A robot's position electronics sit in a small cast case that must keep out dust and water jets. This part closes the case. Positions are from the middle of the opening.
- Opening 200 x 127 mm, in a machined rim 19 wide.
- An O-ring lies in the rim, its middle 5 mm from the opening. Its 3 mm cord sits in a groove 2.3 deep and pushes back with about 5 N per mm of length.
- Ten M5 threads: at ±35 and ±105 along by ±76.5 across, and at ±113 on the centre line.
- The case's own fixing screws, with 10 mm heads, stand at ±126 along and must stay free.
- It faces outward, in reach of a fitter, and comes off for repairs to the board.
- Indoor workshop, 5 to 45 °C. 1,000 a year.

The rim is flat and the O-ring has its own groove, so the cover can be a plain plate, laser-cut from S235 and powder-coated. It measures 238 x 165 mm with 16 mm corners. That covers the rim and ends 2 mm short of the heads of the case's fixing screws.

What matters is that it doesn't lift between its screws. The cord must stay squeezed by most of its 0.7 mm. The screws are furthest apart on the short sides, at 77 mm. Taken as a simply supported strip 19 mm wide under 5 N/mm, 3 mm sheet lifts by 0.25 mm there. In 2 mm sheet the same strip could lift by 0.86, more than the whole squeeze.

Ten 5.5 mm holes match the threads.

The model, in OpenSCAD:

```openscad
// Case cover. Its underside is z = 0, and the middle of the opening is at x = 0, y = -8.5.

$fn = 96;
eps = 0.01;

CLEAR_M5 = 5.5;
BOX_T = 3;

CASE_ROOM = [-100, 100, -72, 55];  // x0, x1, y0, y1
CASE_CORNER = 8;
CASE_RIM = 19;
CASE_TAPS = [
    for (u = [-105, -35, 35, 105], v = [-85, 68]) [u, v],
    for (u = [-113, 113]) [u, -8.5]
];


module oblong(x0, x1, y0, y1, r) {
    translate([x0 + r, y0 + r])
        offset(r = r)
            square([x1 - x0 - 2 * r, y1 - y0 - 2 * r]);
}

module case_outline(grow) {
    oblong(CASE_ROOM[0] - grow, CASE_ROOM[1] + grow,
           CASE_ROOM[2] - grow, CASE_ROOM[3] + grow,
           min(CASE_CORNER + grow, 16));
}

module drill(spots, d, depth) {
    for (spot = spots)
        translate([spot[0], spot[1], -eps])
            cylinder(d = d, h = depth + 2 * eps);
}


difference() {
    linear_extrude(height = BOX_T)
        case_outline(CASE_RIM);
    drill(CASE_TAPS, CLEAR_M5, BOX_T);
}
```
